On a reception robot's right shoulder a two-piece cap covers the servo that swings the arm sideways. This is the front piece. Measure along the shoulder's axis from the inner face of the round disc that the cap sits on, and downward from that axis.

- The disc is 126 mm across and 6 mm thick. A raised ring on its outer face, 114 mm across, reaches 12 mm out inside the cap. Two lugs, 4 mm thick and centred on the parting plane, take the closing screws 16 mm out, 47 mm above and below the axis. The 2.9 mm screws come from behind.
- The arm pivots 70.5 mm out and 19 mm down. Its round top has a radius of 39 mm. It hangs 17.5 degrees inward from square to the axis and swings 62 degrees outward.
- A separate end cover is glued on from 104 mm outward.
- Only light knocks. One per robot, 60 a year.

The arm's swing shapes this piece. I clear a sphere of 40.2 mm about the pivot, 1.2 mm more than the arm's top, and a notch that follows the arm through its 62 degrees with one degree to spare at each end. What remains is a hood over the top and front of the joint.

It starts 0.2 mm off the disc at nearly the disc's size, 124 mm high, and tapers outward to the glue joint at 104 mm. The wall is 2.5 mm.

Such a free form with a deep notch and inner bosses is sintered in PA12, filled and painted. Two bosses, 7.4 mm across, run from the wall to the faces of the disc's lugs. Their 2.3 mm pilot holes take the screws, so the two halves clamp the lugs between them and no screw shows in front. The bosses clear the disc's ring by 0.3 mm. The notch takes 1.1 mm off the lower boss, which leaves 1.4 mm beside its hole. The edge stands back 0.1 mm from the parting plane.

CAD program (build123d, mm):

```python
"""Right cap front. z runs outward along the shoulder's axis (the pitch axis) from the disc's inner face, and x down.
The left piece is built first, with its front toward -y, and then mirrored: the right one's front is toward +y."""

import math
from bisect import bisect
from functools import cache
from itertools import accumulate
from build123d import *

WALL = 2.5
SEAM = 0.1  # each half shell stands back so far from its parting
FAR = 600  # reach of cutting bodies
SKIRT = ((55, 249, -200, 285, 72, 54), (90, 246, -197, 283, 74, 42), (130, 235, -187, 270, 77, 28), (170, 213, -171, 246, 80, 20), (210, 184, -154, 214, 83, 16),
         (260, 151, -134, 171, 88, 10), (310, 127, -118, 135, 93, 4), (355, 116, -109, 114, 97, 0), (394, 112, -104, 106, 100, 0))
RIM = ((22, 244, -195, 280, 67, 54), (32, 247, -198, 283, 70, 54), (44, 248, -199, 284, 71, 54), (55, 248, -199, 284, 71, 54))
SKIRT_CROWN = 14
VEST = ((690, 157, -104, 121, 4.4), (800, 156, -108, 116, 3.6), (900, 155, -111, 113, 3), (990, 158, -112, 112, 2.9), (1040, 166, -112, 113, 3), (1095, 180, -110, 113, 3.2),
        (1150, 198, -100, 108, 3), (1190, 200, -84, 98, 2.5), (1208, 184, -69, 88, 2.3), (1222, 150, -56, 76, 2.1), (1231, 92, -46, 61, 2.1), (1242, 66, -40, 53, 2), (1256, 52, -36, 48, 2))
SHOULDER_RISE = 15
ROLL_DROP, ROLL_OUT, ARM_HANG = 19, 70.5, 2.5  # the arm's pivot, below and outward from the middle of the disc's inner face; the arm's lean toward the body
DISC_T = 6
CAP = ((DISC_T + 0.2, 62, -62, 62, 2), (20, 58, -60, 60, 2), (38, 51, -57, 57, 2), (55, 44, -52, 52, 2), (72, 37, -46, 46, 2), (89, 29, -38, 36, 2),
       (103, 20, -30, 20, 2), (112, 9, -20, 0, 2))  # along the pitch axis, half depth, top, underside, fullness
CAP_SCREWS = ((-47, 16), (47, 16))
CAP_WINDOW = 25
CAP_TIP = 104
ROLL_RANGE = 62
UPPER_COVER = (39, 37.5, 34)
SIDE = Plane.XZ  # sketches on it are x, z; its normal points to the front


def aim(point, way):
    return Location(Plane(origin=point, z_dir=way))


def oval(half, front, back, power):
    """The +x half of a full oval, from front to back."""
    mid = 0 if back > -front / 2 else (front + back) / 2 * (1 + 2 * back / front)
    turns = [math.pi * (k / 240 - 0.5) for k in range(241)]
    return [Vector(half * abs(math.cos(t)) ** (2 / power), mid + ((back if t > 0 else front) - mid) * abs(math.sin(t)) ** (2 / power)) for t in turns]


def trefoil(half, front, back, corner, tail):
    """The +x half of a blunt triangle with round corners and crowned sides, from front to back."""
    centres = [Vector(way * x, y) for x, y in ((half - corner, front + corner), (tail, back - corner)) for way in (1, -1)]
    points = []
    for k in range(241):
        way = Vector(math.sin(math.pi * k / 240), -math.cos(math.pi * k / 240))
        shares = [weight * math.exp(c.dot(way) / SKIRT_CROWN) for c, weight in zip(centres, (2, 2, 1, 1))]
        points.append(sum((c * (s / sum(shares)) for c, s in zip(centres, shares)), way * corner))
    return points


def spaced(half, count=14):
    """Points all round an outline, closer where it turns."""
    legs = [b - a for a, b in zip(half, half[1:])]
    whole = sum(leg.length for leg in legs)
    run = [0, *accumulate(2 * b.length / whole + a.get_angle(b) / 180 for a, b in zip([legs[0], *legs], legs))]
    spots = [(bisect(run, s := run[-1] * k / count) - 1, s) for k in range(1, count)]
    points = [half[0], *(half[i] + legs[i] * ((s - run[i]) / (run[i + 1] - run[i])) for i, s in spots), half[-1]]
    return points + [Vector(-p.X, p.Y) for p in points[-2:0:-1]]


def even(rows, count):
    """Rows at even steps, on curves that pass through the given ones and never overshoot them."""
    steps = [math.hypot(b[0] - a[0], max(abs(v - u) for u, v in zip(a[1:4], b[1:4]))) for a, b in zip(rows, rows[1:])]
    rates = [[(v - u) / h for u, v in zip(a, b)] for a, b, h in zip(rows, rows[1:], steps)]
    slopes = [rates[0], *([2 * p * q / (p + q) if p * q > 0 else 0 for p, q in zip(a, b)] for a, b in zip(rates, rates[1:])), rates[-1]]
    out = []
    for i in range(count):
        s, k = i * sum(steps) / (count - 1), 0
        while k < len(steps) - 1 and s > steps[k]:
            s, k = s - steps[k], k + 1
        t, h = s / steps[k], steps[k]
        out.append([(1 + 2 * t) * (1 - t) ** 2 * a + t * (1 - t) ** 2 * h * p + t * t * (3 - 2 * t) * b + t * t * (t - 1) * h * q
                    for a, b, p, q in zip(rows[k], rows[k + 1], slopes[k], slopes[k + 1])])
    return out


@cache
def skin(rows, wall=0.0, lid=False):
    """A smooth solid through rows; with wall, the room inside it, which runs past the ends unless a lid closes the top."""
    outline = trefoil if rows in (SKIRT, RIM) else oval
    levels = even(rows, min(2 * len(rows), 20) + 14 * (rows is VEST))
    rings = [spaced(outline(*row[1:])) for row in levels]
    wires = []
    for k, ring in enumerate(rings):
        low, high = max(k - 1, 0), min(k + 1, len(rings) - 1)
        outs = [(b - a).cross(Vector(0, 0, 1)).normalized() for a, b in zip([ring[-1], *ring], [*ring[1:], ring[0]])]
        slopes = [(b - a).dot(n) / (levels[high][0] - levels[low][0]) for a, b, n in zip(rings[low], rings[high], outs)]
        rise = wall * sum(s / math.hypot(1, s) for s in slopes) / len(slopes)
        if wall and k == 0:
            rise = -wall / 3
        if wall and k == len(rings) - 1 and not lid:
            rise = wall / 3
        points = [p - n * (wall * math.hypot(1, s) - rise * s) + Vector(0, 0, levels[k][0] + rise) for p, n, s in zip(ring, outs, slopes)]
        start = len(points) * 5 // 8  # the surface closes clear of every seam
        wires.append(Wire([Edge.make_spline(points[start:] + points[:start], periodic=True, parameters=list(range(len(points) + 1)))]))
    return Solid.make_loft(wires)


def rods(places, diameter, length, start=0):
    """Bosses or holes, each along z of its place."""
    return [Solid.make_cylinder(diameter / 2, length, Plane(place * Pos(0, 0, start))) for place in places]


def closing(spots, y, way):
    """Places for the bosses of the screws that close two half shells, on the face at y; way is -1 in front and 1 behind."""
    return [aim((x, y, z), (0, way, 0)) for x, z in spots]


def bores(places, way, screw=4.2):
    """Pilot holes in the front half's bosses, or counterbored holes in the back half's."""
    if way < 0:
        return rods(places, round(0.79 * screw, 1), 3.4 * screw)
    return rods(places, screw + 0.4, 3) + rods(places, 2 * screw + 0.4, FAR, 3)


ROLL = Pos(ROLL_DROP, 0, ROLL_OUT) * Rot(0, SHOULDER_RISE + ARM_HANG - 90, 0)


def cap_shell(bosses=()):
    r = UPPER_COVER[0] + 1.2
    ends = [ROLL * Rot(0, -angle, 0) for angle in (-1, ROLL_RANGE + 1)]
    room = skin(CAP, WALL, True).rotate(Axis.Z, -90)
    with BuildPart() as cap:
        add(skin(CAP), rotation=(0, 0, -90))
        add(room.cut(*bosses) if bosses else room, mode=Mode.SUBTRACT)
        with BuildSketch(SIDE):  # the notch that the arm swings in
            with Locations((ROLL_DROP, ROLL_OUT)):
                Circle(CAP_WINDOW)
            corners = [ends[0] * Pos(-r, 0, -24), ends[0] * Pos(-r, 0, -120), ends[1] * Pos(r, 0, -120), ends[1] * Pos(r, 0, -8)]
            Polygon(*[(c.position.X, c.position.Z) for c in corners], align=None)
            make_hull()
        extrude(amount=FAR, both=True, mode=Mode.SUBTRACT)
        with Locations(ROLL * Rot(90, 0, 0)):
            Sphere(r, rotation=(0, 0, -90), mode=Mode.SUBTRACT)
    return cap.part


def cap_half(way):
    places = closing(CAP_SCREWS, 2 * way, way)
    with BuildPart() as cap:
        add(cap_shell(rods(places, 7.4 if way < 0 else 8, FAR)))
        split(bisect_by=SIDE.offset(-way * SEAM), keep=Keep.TOP if way < 0 else Keep.BOTTOM)
        split(bisect_by=Plane.XY.offset(CAP_TIP), keep=Keep.BOTTOM)
        add(bores(places, way, 2.9), mode=Mode.SUBTRACT)
    return cap.part


@cache
def make_left_cap_front():
    return cap_half(-1)


part = make_left_cap_front()
plane = SIDE

with BuildPart() as other:
    add(part)
    mirror(about=plane, mode=Mode.REPLACE)

result = other.part
```
